At the front of a rubber track, this wheel turns the track round and keeps it in line, running on metal cores between two rows of guide horns 23 mm apart; the upper run's inner face lies 107 mm above the axle. The axle stands still and carries two taper roller bearings of 52 mm outside diameter, their inward faces 8 mm either side of the wheel's middle, and 52 mm seals that end 39 mm from it, all between yoke faces at ±42.2 mm. The track pulls with up to 21.4 kN at a stall, and the ground pushes the rim sideways with up to 3.1 kN; stones and mud are normal, and 600 wheels are built a year.

A wide hub, a thin web and a narrow rim are a natural casting, and at 600 a year a sand pattern is cheap enough. Ductile iron stands the knocks from stones.

The tread has a radius of 107 mm and is 21 mm wide, which leaves 1 mm to the horns at each side. The hub is 80 mm long, to cover the seals, and stays 2.2 mm off the yoke. Its radius of about 35 mm leaves some 9 mm of iron round the bearings. The web is 10 mm thick: side thrust puts 3,100 × 65 = 202 N m into it at the hub, or about 145 MPa over 84 mm of its width.

Sloping sides let the pattern draw, and fillets of 3 mm ease the web's corners. Tread, hub faces and bearing seats are turned. The seats are 51.98 mm, a press fit, because the load travels round the outer rings.

The part in CadQuery (millimetres):

```python
"""Idler. Runs on the cores between the track's horns."""

import math
import cadquery as cq

CAST_R = 3
IDLER_R = 107
SEAT_D = 51.98
IDLER_SEAT = 8
SHOULDER_D = 45
IDLER_HALF, IDLER_HUB_HALF, IDLER_HUB_R, IDLER_WEB, IDLER_RIM_R = 10.5, 40, 35, 5, 93


def both_halves(half):
    """A profile of (r, z) with z >= 0, completed by its mirror image."""
    return half + [(r, -z) for r, z in reversed(half)]


def bearing_bore(seat, face):
    """One end of a wheel's bore, from the bearing's shoulder out to the hub's face."""
    r = SEAT_D / 2
    return [(SHOULDER_D / 2, seat), (r, seat), (r, face - 1), (r + 1, face)]


IDLER_BORE = bearing_bore(IDLER_SEAT, IDLER_HUB_HALF)
IDLER_FACE = [(IDLER_HUB_R - 1, IDLER_HUB_HALF), (IDLER_HUB_R + 1, IDLER_WEB + 6), (IDLER_HUB_R + 7, IDLER_WEB), (IDLER_RIM_R - 6, IDLER_WEB), (IDLER_RIM_R, IDLER_HALF), (IDLER_R - 2, IDLER_HALF), (IDLER_R, IDLER_HALF - 2)]
IDLER_FILLETS = IDLER_FACE[1:4]
profile = both_halves(IDLER_BORE + IDLER_FACE)

result = (
    cq.Workplane("XZ")
    .polyline(profile)
    .close()
    .revolve(360, (0, 0, 0), (0, 1, 0))
    .edges("%CIRCLE")
    .filter(lambda e: any(math.dist((e.radius(), abs(e.Center().z)), corner) < 0.01 for corner in IDLER_FILLETS))
    .fillet(CAST_R)
)
```
